- Carries the antennas, compass and radio on the roof of a drone's electronics case.
- Datum: the hub's centre, x across, y fore and aft. All screws are M4. Those of antennas, compass and radio come from below, and the roof has pockets for the heads under compass and radio.
- Roof threads: (±50, -24) and (±50, 80) mm.
- Two satellite antennas, 80 mm across and 90 g each, at (±150, 22), with screws 24 mm fore and aft of centre and a 4 mm lead down the middle. Each wants metal under its whole base.
- Compass, 36 × 24 mm, at (0, -22), screws at x = ±13. The piece under it must not be magnetic.
- Radio, 116 × 38 mm, at (0, 112), screws at x = ±44.
- Lead seals stand out of the roof: 12 mm across at (0, -22), 18 mm at (±22, 112).
- Status lights of 3 mm at (0, -7) and (0, 51).
- The case's soft mounts pass on about a fifth of the rotors' shaking, 36 Hz in hover. At full speed the rotors turn at 45 Hz. Each has two blades, which shake at twice the rotor's rate: 72 Hz in hover, 90 Hz at full speed.
- Sun and rain. 20 a year.

The compass rules out steel, and the antennas want metal beneath them, so it is aluminium: 5 mm 5052, laser-cut flat.

The outline follows what it carries. A middle field of 126 × 173 mm holds compass and radio and takes the four roof screws. A bar 32 mm wide reaches out to each side and ends in a disc of 84 mm, 2 mm larger all round than its antenna. Inner corners are rounded at 8 mm.

The roof seals stand proud, so their holes are 13 and 19 mm, and the plate lies flat on the roof. Antenna leads pass through 10 mm holes, and the lights through 4.5 mm ones. To end flush with the plate, the light pipes must be 28 mm long, 3 mm more than 2 mm sheet would need; I ask that of the case's designer.

The weak spot is the reach. In 2 mm sheet, with an antenna on its end, I estimate that each bar would bend at about 40 Hz, close to the 36 Hz of hover. The soft mounts pass on only a fifth of that shaking, but so close to its own frequency a bar would swell it about fivefold and give it all back. On the way to full speed, 45 Hz, the rotors also cross 40 Hz. So the sheet is 5 mm: that makes the bars 15.6 times as stiff and, with each loaded end up from 120 to 164 g, lifts them to about 135 Hz, clear of the blades' 90 Hz. 3 mm wouldn't do: it puts the bars at about 70 Hz, where the blades shake in hover. The plate weighs 0.47 kg, 0.28 kg more than in 2 mm sheet. Its screws are 10 mm long, to have 5 mm in the thread. A ground run still has to confirm the bars' frequency.

The part in build123d (millimetres):

```python
"""Antenna plate."""

from build123d import *

CLEAR = {3: 3.4, 4: 4.5, 5: 5.5, 6: 6.6, 8: 8.4, 10: 10.2, 12: 13}
BOARD_Y = (-30, 74)  # the middles of two like circuit boards under the roof, each with a status light; the rear one is turned round
ANTENNA_AT, ANTENNA_D, ANTENNA_SCREW, TOP_T = (150, 22), 80, 24, 5  # so thick that the antennas' bars bend well above the blades' 90 Hz
TOP_W, TOP_Y = 126, (-38, 135)
TOP_SCREWS = [(x, y) for x in (-50, 50) for y in (-24, 80)]
COMPASS_Y, RADIO_Y, LEAD_HOLE = -22, 112, 10
COMPASS_HOLE = 8
RADIO_HOLE = 14
RADIO_LEAD_X = 22
LED_Y = 23
CUT = Mode.SUBTRACT
ANTENNAS = [(s * ANTENNA_AT[0], ANTENNA_AT[1]) for s in (1, -1)]
RADIO_LEADS = [(s * RADIO_LEAD_X, RADIO_Y) for s in (1, -1)]
LEAD_HOLES = [((0, COMPASS_Y), COMPASS_HOLE), *[(at, RADIO_HOLE) for at in RADIO_LEADS]]
LANES = list(zip(BOARD_Y, (1, -1)))  # the middle of each board, and the way that it faces
LEDS = [(0, middle + turn * LED_Y) for middle, turn in LANES]
COMPASS_SCREW, RADIO_SCREW = 13, 44
UNIT_SCREWS = [(s * COMPASS_SCREW, COMPASS_Y) for s in (1, -1)] + [(s * RADIO_SCREW, RADIO_Y) for s in (1, -1)]
UNIT_SCREWS += [(x, y + s * ANTENNA_SCREW) for x, y in ANTENNAS for s in (1, -1)]

with BuildPart() as plate:
    with BuildSketch() as outline:
        with Locations((0, sum(TOP_Y) / 2)):
            Rectangle(TOP_W, TOP_Y[1] - TOP_Y[0])
        with Locations((0, ANTENNA_AT[1] + 20)):
            Rectangle(2 * ANTENNA_AT[0], 32)
        with Locations(*ANTENNAS):
            Circle(ANTENNA_D / 2 + 2)
        fillet(outline.vertices().filter_by(lambda v: abs(v.X) < ANTENNA_AT[0] and abs(v.Y - ANTENNA_AT[1]) > 1), 8)
        with Locations(*TOP_SCREWS, *UNIT_SCREWS, *LEDS):
            Circle(CLEAR[4] / 2, mode=CUT)
        with Locations(*ANTENNAS):
            Circle(LEAD_HOLE / 2, mode=CUT)
        for at, d in LEAD_HOLES:  # room for the flanges of the roof's seals
            with Locations(at):
                Circle(d / 2 + 2.5, mode=CUT)
    extrude(amount=TOP_T)

result = plate.part
```
